A robot's measurement board sits in a pocket of the iron frame, and this cover closes it and carries four brake-release buttons. Seen from inside, the pocket's mouth is 302 × 114 mm; to the right of 198 mm its lower edge lies 16 mm higher, joined by a slope from 182 mm. A flat land at least 18 mm wide surrounds it, with a 2 mm rubber gasket to be squeezed to 1.6 mm. From the mouth's lower left corner, M5 threads lie at (2, −9), (90, −9), (178, −9), (222, 7), (300, 7), (311, 65), (300, 123), (201, 123), (101, 123), (2, 123) and (−9, 57) mm. Each button has a 19 mm thread, a 28 mm collar outside and a 22 mm nut inside; the board lies 104 mm behind. Fitters press hard, hoses play on it, and 400 are made a year.

The cover has two duties: to press the gasket evenly and not to give under a thumb. I cut it by laser from 4 mm S235 and leave it flat. At that thickness it bridges the 100 mm between screws and carries the buttons without a stiffening fold, which would get in the way of the gasket.

Its outline follows the mouth at 18 mm distance, step included, so it covers the land and measures 338 × 150 mm. Eleven 5.5 mm holes match the threads.

The four buttons stand two by two near the left end, 38 mm apart across and 40 mm up. Between their 28 mm collars that leaves 10 and 12 mm, enough to press one without touching its neighbour. Their holes are 19.4 mm, which lets the thread pass after painting.

The four buttons look alike, and whoever frees the wrong brake can let an arm fall. So the axis numbers are printed 10 mm high on the painted outside, above the upper buttons and below the lower ones: seen from outside, left to right, 3 and 4 above, 1 and 2 below. Their middles lie 23 mm from the buttons' own, which leaves 4 mm between number and collar. I chose black two-component ink, which shows well on the blue and stands up to the hoses.

CAD program (build123d, mm):

```python
"""Board cover, seen from inside. The lower left corner of the pocket's mouth is at (-382, 452); z = 0 is the outside, and the gasket lies on z = 4."""

from collections import namedtuple
from build123d import *

Holes = namedtuple("Holes", "at points d depth kind sink", defaults=("clear", None))
FLIP = Rot(180, 0, 0)


def grid(xs, ys):
    return [(x, y) for y in ys for x in xs]


def down(z, place=(0, 0)):
    return Pos(*place, z) * FLIP


CLEAR = {4: 4.5, 5: 5.5, 6: 6.6, 8: 9, 10: 11, 12: 13.5, 16: 17.5, 20: 21, 24: 25}
LAND = 18
CHEEK_OUT = 280
BOARD_WINDOW = [(-382, 452, 6), (-200, 452, 6), (-184, 468, 24), (-80, 468, 6), (-80, 566, 6), (-382, 566, 6)]
BOARD_COVER_THICK, BUTTON, BUTTONS = 4, 19, grid((-322, -360), (489, 529))  # the brakes' release buttons, axes 1 to 4
BOARD_COVER_TAPS = Holes(down(-CHEEK_OUT), [(x, -y) for x, y in (*grid((-380, -292, -204), (443,)), *grid((-160, -82), (459,)), *grid((-380, -281, -181, -82), (575,)),
                                                                 (-391, 509), (-71, 517))], 5, 10, "tap")


def outline(corners):
    """A polygon through (x, y, corner radius)."""
    with BuildSketch() as sketch:
        Polygon(*[corner[:2] for corner in corners], align=None)
        for x, y, *radius in corners:
            if any(radius):
                fillet(sketch.vertices().sort_by_distance((x, y, 0))[0], radius[0])
    return sketch.sketch


def pierced(shape, *rows):
    """A sketch less rows of round holes (points, diameter) or other sketches."""
    with BuildSketch() as sketch:
        add(shape)
        for row in rows:
            if isinstance(row, tuple):
                with Locations(*row[0]):
                    Circle(row[1] / 2, mode=Mode.SUBTRACT)
            else:
                add(row, mode=Mode.SUBTRACT)
    return sketch.sketch


def spots(holes, lift=0):
    return [holes.at * Pos(x, y, lift) for x, y in holes.points]


def grown(corners, width):
    with BuildSketch() as sketch:
        offset(outline(corners), width)
    return sketch.sketch


def lid(shape, taps, thick, *openings):
    """A flat cover over those threads, or with a window its gasket."""
    screws = [tuple(place.position)[:2] for place in spots(taps)]
    with BuildPart() as part:
        extrude(pierced(shape, (screws, CLEAR[taps.d]), *openings), thick)
    return part.part


# Printed in black on the painted outside: each button's axis number, 10 high, its middle 23 above an upper button's and 23 below a lower one's
result = lid(grown(BOARD_WINDOW, LAND), BOARD_COVER_TAPS, BOARD_COVER_THICK, (BUTTONS, BUTTON + 0.4))
```
